We need the plate that joins three parallel rods at the front of an air cylinder and carries the customer's tool.
- The rods lie 2.4 mm below the plate's mid-height, at -55, 0 and +55 mm from its middle.
- Outer rods: 24.92 mm, ends 3 mm forward of the plate's back. They must find their own alignment before tightening.
- Middle rod: 19.95 mm, end 5 mm forward of the back. Its last 3 mm is an 18.5 mm neck with flats 16 mm apart, and behind the neck a 2 mm long taper leads up to the full 19.95 mm; the plate must keep the rod from turning.
- One M10 x 20 screw per rod, head 16 x 6.9 mm, tightened to 35 N m, below the tool face.
- Tool: four M8 on 60 x 40 mm, centred, with 12 mm sleeves.
- Loads: 1,963 N push, 250 N sideways, 5.2 kN pull on the middle screw at a stop.
- The machine's surface lies 32 mm below mid-height.
- 3,000 a year, in factory air.

The screws set the material. At 35 N m each pulls about 18 kN, which is 170 MPa under a 16 mm head over an 11 mm hole. C45 steel carries that with reserve. The plate is milled from flat bar on both sides, ground on both faces and zinc plated.

It measures 146 x 62 x 16 mm, so it clears the machine's surface by 1 mm. Counterbores 7.5 mm deep put the heads 0.6 mm below the tool face. This leaves 5.5 mm of steel under the outer heads and 3.5 mm under the middle one, where 5.2 kN gives 5,200 / (π × 16 × 3.5) = 30 MPa in shear.

The outer pockets are 25.2 mm wide, so the rods can settle before they are clamped. The middle pocket is 16.2 mm across the flats and stops the rod turning. A round relief 2.2 mm deep behind it takes the rod's taper. The tool holes go right through, with 13.4 mm of M8 thread below each sleeve recess.

The part in FreeCAD (millimetres):

```python
"""Yoke plate. Its back lies on z = 0, its tool face looks up."""

import FreeCAD as App
import Part
from FreeCAD import Vector

AXIS_Z = 29.6
GUIDE_X = 55
LEAD_IN = 0.5
EDGE_BREAK = 0.3
M8_D = 8
HEIGHT = 64
SLEEVE_D = 12
SLEEVE_DEPTH = 2.6
ROD_LEAD_LENGTH = 2
NOSE_D, NOSE_FLATS, NOSE_LENGTH = 18.5, 16, 3  # the middle rod's neck, whose two flats key it into the yoke
GUIDE_D = 25
YOKE_WIDTH, YOKE_HEIGHT, YOKE_THICKNESS, YOKE_CORNER = 146, 62, 16, 1.5
TOOL_PITCH_X, TOOL_PITCH_Z = 60, 40
SCREW_POCKET_D = 18
SCREW_POCKET_DEPTH, SCREW_CLEAR_D = 7.5, 11
ROD_POCKET_DEPTH, ROD_POCKET_PLAY = 3, 0.2  # the rods align themselves before they are tightened
NOSE_POCKET_DEPTH = NOSE_LENGTH + ROD_LEAD_LENGTH  # holds the middle rod's neck and the taper behind it
NOSE_RELIEF_DEPTH, NOSE_POCKET_RADIUS = 2.2, 4.5
ROD_XS = (-GUIDE_X, 0, GUIDE_X)
ROD_DROP = HEIGHT / 2 - AXIS_Z


def stepped_hole(*corners):
    """What a set of tools takes out below a face: corners are (diameter, depth) from the mouth inward."""
    corners = [(0, 0), *corners, (0, corners[-1][1]), (0, 0)]
    section = Part.Face(Part.makePolygon([Vector(d / 2, 0, -depth) for d, depth in corners]))
    return section.revolve(Vector(0, 0, 0), Vector(0, 0, 1), 360)


def mouth(d, size=LEAD_IN):
    """The two corners of a hole's lead-in chamfer."""
    return (d + 2 * size, 0), (d, size)


def sleeve_recess(thread_depth):
    """Corners of a centring recess and the M8 thread under it."""
    return *mouth(SLEEVE_D, EDGE_BREAK), (SLEEVE_D, SLEEVE_DEPTH), (M8_D, SLEEVE_DEPTH), (M8_D, thread_depth)


def upright_edges(shape):
    """The edges that run along z."""
    return [e for e in shape.Edges if e.BoundBox.ZLength > 1]


tool_hole = stepped_hole(*sleeve_recess(YOKE_THICKNESS))
d = GUIDE_D + ROD_POCKET_PLAY
rod_pockets = [stepped_hole(*mouth(d), (d, depth)) for depth in (ROD_POCKET_DEPTH, NOSE_RELIEF_DEPTH, ROD_POCKET_DEPTH)]

yoke = Part.makeBox(YOKE_WIDTH, YOKE_HEIGHT, YOKE_THICKNESS, Vector(-YOKE_WIDTH / 2, -YOKE_HEIGHT / 2, 0))
yoke = yoke.makeChamfer(YOKE_CORNER, upright_edges(yoke))
yoke = yoke.makeChamfer(EDGE_BREAK, [e for e in yoke.Edges if e.BoundBox.ZLength < 1])

cuts = []
for x in ROD_XS:
    cuts.append(Part.makeCylinder(SCREW_CLEAR_D / 2, YOKE_THICKNESS, Vector(x, -ROD_DROP, 0)))
    cuts.append(Part.makeCylinder(SCREW_POCKET_D / 2, SCREW_POCKET_DEPTH,
                                  Vector(x, -ROD_DROP, YOKE_THICKNESS - SCREW_POCKET_DEPTH)))
for x in (-TOOL_PITCH_X / 2, TOOL_PITCH_X / 2):
    for y in (-TOOL_PITCH_Z / 2, TOOL_PITCH_Z / 2):
        cuts.append(tool_hole.translated(Vector(x, y, YOKE_THICKNESS)))
for x, pocket in zip(ROD_XS, rod_pockets):
    pocket = pocket.rotated(Vector(0, 0, 0), Vector(1, 0, 0), 180)
    cuts.append(pocket.translated(Vector(x, -ROD_DROP, 0)))
for tool in cuts:
    yoke = yoke.cut(tool)

# The pocket for the piston rod's flats
width, height = NOSE_D + ROD_POCKET_PLAY, NOSE_FLATS + ROD_POCKET_PLAY
nose_pocket = Part.makeBox(width, height, NOSE_POCKET_DEPTH - NOSE_RELIEF_DEPTH,
                           Vector(-width / 2, -ROD_DROP - height / 2, NOSE_RELIEF_DEPTH))
nose_pocket = nose_pocket.makeFillet(NOSE_POCKET_RADIUS, upright_edges(nose_pocket))
yoke = yoke.cut(nose_pocket).removeSplitter()
# the pocket's rim in the relief floor, without the round edge of the floor itself
rim = [e for e in yoke.Edges if abs(e.CenterOfMass.z - NOSE_RELIEF_DEPTH) < 1e-4 and e.Length < NOSE_D]
yoke = yoke.makeChamfer(EDGE_BREAK, rim)

result = yoke
Part.show(result)
```
